Two terminals of a switch pole feed the same load wire, and this piece joins them. It carries 63 A continuously. There are four in a switch, so 200,000 a year.

Take the midpoint between the terminals as datum. Their faces lie in one plane, 15 mm wide, and start 3.6 mm above and below the datum. An M5 screw enters each face 9.5 mm from the datum, on its centreline. Each screw presses a wire clamp, 9 mm long in the direction of the joined pair, on to this piece with about 2,000 N. A lip on each clamp reaches 0.5 mm down past this piece's outer face, 7.8 mm from the screw's axis. A plastic wall stands 1.45 mm in front of the terminal faces at the datum. The cabinet is damp and unheated.

The wall leaves 1.45 mm, so the piece is a flat strip 1.2 mm thick. It is 15 mm wide, as wide as the terminals, and passes the clamp lips with 0.3 mm to spare. That gives 18 mm² and 63 / 18 = 3.5 A/mm². In this thickness the metal has to be copper: brass conducts about a quarter as well and would run several times the heat.

It is 28 mm long, 19 between the screws plus 4.5 at each end, so the clamps rest on it over their full length. Two 5.5 mm holes clear the M5 screws, and the corners are rounded by 1 mm.

The link is pierced and blanked in one press tool. Tin plating keeps the clamped faces from tarnishing in the damp.

CAD program (FreeCAD, mm):

```python
"""Pole link. It joins the two load terminals of a switch pole; the load's wire and the wire clamps lie on it."""

import FreeCAD as App
import Part
from FreeCAD import Vector

TERMINAL_W = 15
SCREW_Y = 9.5
CLAMP_H = 9
CLAMP_HOLE = 5.5
LINK_T = 1.2

width = TERMINAL_W
length = 2 * SCREW_Y + CLAMP_H

link = Part.makeBox(width, length, LINK_T, Vector(-width / 2, -length / 2, 0))
corners = [e for e in link.Edges if e.BoundBox.ZLength > LINK_T / 2]
link = link.makeFillet(1, corners)

for y in (-SCREW_Y, SCREW_Y):
    link = link.cut(Part.makeCylinder(CLAMP_HOLE / 2, LINK_T + 2, Vector(0, y, -1)))

result = link
Part.show(result)
```
